Two earth wires of up to 6 mm² and a rail foot meet on this conductor, which carries 720 A for one second and an 80 N pull along either wire. Taking the middle of its upper face and the housing's back wall as datum, the wires lean 34° outward on lines starting 14.2 mm to each side, where a spring strip with a 4.5 mm window, centred 3.6 mm off the wall, closes about 15 mm up and pulls the wire inward; two foot tabs of 2.4 × 1.8 mm rise 6.5 and 10.3 mm to the left, 4.0 mm off the wall, and bridge prongs need 2.6 × 1.8 mm openings 2.25 mm either side, 4.6 mm off it. A housing key 3.1 mm long and 1.85 mm high stands 4 mm up each line, the depth is 7.2 mm with its far side open, and 500,000 are made a year.

Conductivity points to copper, and the 80 N pull to a hard temper: Cu-ETP R290, with 250 MPa proof stress. At this volume a progressive die makes it from 1.2 mm strip, and 5 µm of tin protects the contacts.

The flat middle is 7.0 mm wide and has the bridge openings and two slots, each 0.1 mm larger than a tab. Each arm ends in a 4.3 mm tang that passes through the spring's window, and the tip bends 60° inward so the spring cannot slip off. Four serrations on the outer face grip the wire. A flange reaching 6.8 mm from the arm's inner face covers the wire's path on the open side.

A notch 3.4 mm long and 2 mm deep takes the key. Between it and the relief beside the flange, the neck is down to 2.66 × 1.2 = 3.2 mm². It is short, so wider copper on both sides draws off its heat; a current test must confirm this.

The model, in FreeCAD:

```python
"""Current bar. The brief's datum is at x = 0, y = BAR_Y (the middle's upper face), z = BAR_Z0 (the back wall's face)."""

from math import cos, radians, sin, sqrt, tan
import FreeCAD as App
import Part
from FreeCAD import Vector

BAR_T, BAR_R, BAR_HALF, BAR_Y, LEAN = 1.2, 1, 14.2, 10.5, 34
BAR_Z0, BAR_Z1, BAR_UNDER = 0.9, 7.9, BAR_Y - BAR_T
ARM = App.Placement(Vector(BAR_HALF, BAR_Y, 0), App.Rotation(Vector(0, 0, 1), -LEAN))
ARM_L, TIP_BEND, TIP_L = 16.2, 60, 2.2
SETBACK = BAR_R * tan(radians(90 - LEAN) / 2)
FLANGE_R, FLANGE_FROM, FLANGE_TO, FLANGE_OUT = 1, 0.8, 12.5, 6.8
FLANGE_ROOT, WEB_Z = BAR_T + FLANGE_R, BAR_Z1 - BAR_T - FLANGE_R
FLANGE = [(FLANGE_ROOT, FLANGE_FROM, 0), (5.6, FLANGE_FROM, 0.5), (FLANGE_OUT, 1.9, 0.5), (FLANGE_OUT, 10.6, 0.5),
          (3.1, FLANGE_TO, 3), (FLANGE_ROOT, FLANGE_TO, 0)]
RELIEF_X, RELIEF_Z = 12.9, WEB_Z - 0.6
CLAMP_Z, TANG_W, TANG_FROM = 4.5, 4.3, FLANGE_TO + 1  # the tang has its full width beyond the flange's relief
TANG_Z0, TANG_Z1 = CLAMP_Z - TANG_W / 2, CLAMP_Z + TANG_W / 2
SERRATION_AT, SERRATION_PITCH, SERRATIONS, SERRATION_L, SERRATION_H = 12.9, 1.3, 4, 2.2, 0.15  # in the wire's face
KEY_AT, KEY_L, KEY_H = 4, 3.4, 2  # a notch in each arm's back edge
BRIDGE_X, BRIDGE_Z, BRIDGE_HOLE = 2.25, 5.5, (2.6, 1.8)
FOOT_T = 1.8
FOOT_Z = 4
TAB_XS = (-6.5, -10.3)
TAB_W = 2.4
TAB_PLAY = 0.1


def arm_point(x, y):
    """The place at BAR_Z0 of a point given in the right arm's frame."""
    return ARM.multVec(Vector(x, y, BAR_Z0))


def on_arm(shape):
    """Places a shape that is given in the right arm's frame."""
    shape.Placement = ARM
    return shape


def strip_side(depth):
    """The points along the bent strip at a depth below its upper face."""
    r, half, tip = BAR_R + depth, radians(90 - LEAN) / 2, radians(TIP_BEND)
    bend_x = BAR_HALF - SETBACK
    tip_x, tip_y = r * cos(tip) - BAR_R, ARM_L + r * sin(tip)
    return [
        Vector(0, BAR_Y - depth, BAR_Z0),
        Vector(bend_x, BAR_Y - depth, BAR_Z0),
        Vector(bend_x + r * sin(half), BAR_Y + BAR_R - r * cos(half), BAR_Z0),
        arm_point(depth, SETBACK),
        arm_point(depth, ARM_L),
        arm_point(r * cos(tip / 2) - BAR_R, ARM_L + r * sin(tip / 2)),
        arm_point(tip_x, tip_y),
        arm_point(tip_x - TIP_L * sin(tip), tip_y + TIP_L * cos(tip)),
    ]


# The bent strip
upper, under = strip_side(0), strip_side(BAR_T)[::-1]
edges = []
for p, other in ((upper, under), (under, upper)):
    edges += [
        Part.LineSegment(p[0], p[1]).toShape(),
        Part.Arc(p[1], p[2], p[3]).toShape(),
        Part.LineSegment(p[3], p[4]).toShape(),
        Part.Arc(p[4], p[5], p[6]).toShape(),
        Part.LineSegment(p[6], p[7]).toShape(),
        Part.LineSegment(p[7], other[0]).toShape(),
    ]
bar = Part.Face(Part.Wire(edges)).extrude(Vector(0, 0, TANG_Z1 - BAR_Z0))

# Tang, and the serrations on which the wire lies
bar = bar.cut(on_arm(Part.makeBox(ARM_L, ARM_L, TANG_Z0 - BAR_Z0, Vector(-ARM_L / 2, FLANGE_TO, BAR_Z0))))
bar = bar.cut(on_arm(Part.makeBox(ARM_L, ARM_L, BAR_T, Vector(-ARM_L / 2, TANG_FROM - ARM_L, WEB_Z))))
for i in range(SERRATIONS):
    y = SERRATION_AT + (i - (SERRATIONS - 1) / 2) * SERRATION_PITCH
    z = CLAMP_Z - SERRATION_L / 2
    groove = Part.makePolygon([
        Vector(BAR_T + SERRATION_H, y, z),
        Vector(BAR_T, y + SERRATION_H, z),
        Vector(BAR_T - SERRATION_H, y, z),
        Vector(BAR_T, y - SERRATION_H, z),
        Vector(BAR_T + SERRATION_H, y, z),
    ])
    bar = bar.cut(on_arm(Part.Face(groove).extrude(Vector(0, 0, SERRATION_L))))

# Notch for the housing's key
bar = bar.cut(on_arm(Part.makeBox(2 * BAR_T, KEY_L, KEY_H, Vector(-BAR_T / 2, KEY_AT - KEY_L / 2, BAR_Z0))))

# Relief between the middle and the flange
bar = bar.cut(
    on_arm(Part.makeBox(ARM_L, ARM_L, BAR_Z1 - RELIEF_Z, Vector(-ARM_L / 2, FLANGE_FROM - ARM_L, RELIEF_Z)))
)
bar = bar.fuse(Part.makeBox(RELIEF_X, BAR_T, BAR_Z1 - BAR_Z0, Vector(0, BAR_UNDER, BAR_Z0)))

# Side flange and its bend
d = sqrt(0.5)
center = Vector(FLANGE_ROOT, FLANGE_FROM, WEB_Z)
outer = [center + Vector(x, 0, z) * FLANGE_ROOT for x, z in ((-1, 0), (-d, d), (0, 1))]
inner = [center + Vector(x, 0, z) * FLANGE_R for x, z in ((0, 1), (-d, d), (-1, 0))]
section = Part.Wire([
    Part.Arc(*outer).toShape(),
    Part.LineSegment(outer[2], inner[0]).toShape(),
    Part.Arc(*inner).toShape(),
    Part.LineSegment(inner[2], outer[0]).toShape(),
])
bend = on_arm(Part.Face(section).extrude(Vector(0, FLANGE_TO - FLANGE_FROM, 0)))
points = [Vector(x, y, BAR_Z1) for x, y, _ in FLANGE]
flange = Part.Face(Part.makePolygon(points + points[:1])).extrude(Vector(0, 0, -BAR_T))
for x, y, radius in FLANGE:
    if radius:
        corner = Vector(x, y, BAR_Z1 - BAR_T / 2)
        edge = min(flange.Edges, key=lambda e: e.CenterOfMass.distanceToPoint(corner))
        flange = flange.makeFillet(radius, [edge])
bar = bar.fuse(bend).fuse(on_arm(flange)).removeSplitter()
bar = bar.fuse(bar.mirror(Vector(0, 0, 0), Vector(1, 0, 0)))

# Bridge openings
length, height = BRIDGE_HOLE
for x in (-BRIDGE_X, BRIDGE_X):
    hole = Part.makeBox(length, BAR_T, height, Vector(x - length / 2, BAR_UNDER, BRIDGE_Z - height / 2))
    hole = hole.makeFillet(0.5, [e for e in hole.Edges if e.BoundBox.YLength > BAR_T / 2])
    bar = bar.cut(hole)
length, height = TAB_W + TAB_PLAY, FOOT_T + TAB_PLAY
for x in TAB_XS:
    corner = Vector(x - length / 2, BAR_UNDER, FOOT_Z + FOOT_T / 2 - height / 2)
    bar = bar.cut(Part.makeBox(length, BAR_T, height, corner))

result = bar.removeSplitter()
Part.show(result)
```
